A magnet rotor needs a ring at each end that closes the core and gives the balancing machine metal to remove.

- Shaft seat: 36.02 mm diameter; the ring must hold on it without a key.
- Core: 100 mm long, with magnets between radii 29 and 33 that reach almost to both ends.
- The rotor turns in a bore of 67.8 mm. A fixed hub stands 3 mm from the front end of the core.
- Rotor mass 3.4 kg; its centre may lie 0.03 mm off the axis before balancing. Speed up to 3000 rpm.
- It must not draw flux from one magnet to the next.
- Two per motor, 20,000 a year.

An ordinary steel ring would short the magnets at their ends, so this one is stainless 304. It is blanked from 2 mm sheet, which leaves 1 mm to the fixed hub.

Balancing sets how much metal is wanted. 3.4 kg at 0.03 mm is 102 g·mm, or 51 for each end. At a radius of 30 mm that is 1.7 g out of a ring of 36 g.

The outside is 65 mm. That covers most of the magnets' ends but stays under their 66 mm, so the ring is never the part closest to the bore.

Blanking leaves too rough a hole for a press fit. The hole is therefore bored to 35.98 mm, 0.04 tight on the shaft, with a 0.5 mm chamfer on one side to start it straight.

CAD program (build123d, mm):

```python
"""Balance plate."""

from build123d import *

LEAD_IN = 0.5
PLATE_R, PLATE_T, PLATE_BORE_R = 32.5, 2, 17.99


def outline(points, plane=Plane.XY):
    """A face through corners (x, y) or (x, y, radius)."""
    with BuildSketch(plane) as face:
        Polygon(*[p[:2] for p in points], align=None)
        for radius in {p[2] for p in points if len(p) > 2}:
            spots = [Vector(p[:2]) for p in points if p[2:] == (radius,)]
            fillet([v for v in face.vertices() if any((Vector(v) - s).length < 1e-6 for s in spots)], radius)
    return face.sketch


def section(points):
    """Half of a round piece, through corners (r, z) or (r, z, radius)."""
    return outline(points, Plane.XZ)


with BuildPart() as plate:
    revolve(section([(PLATE_BORE_R + LEAD_IN, 0), (PLATE_R, 0), (PLATE_R, PLATE_T), (PLATE_BORE_R, PLATE_T), (PLATE_BORE_R, LEAD_IN)]))

result = plate.part
```
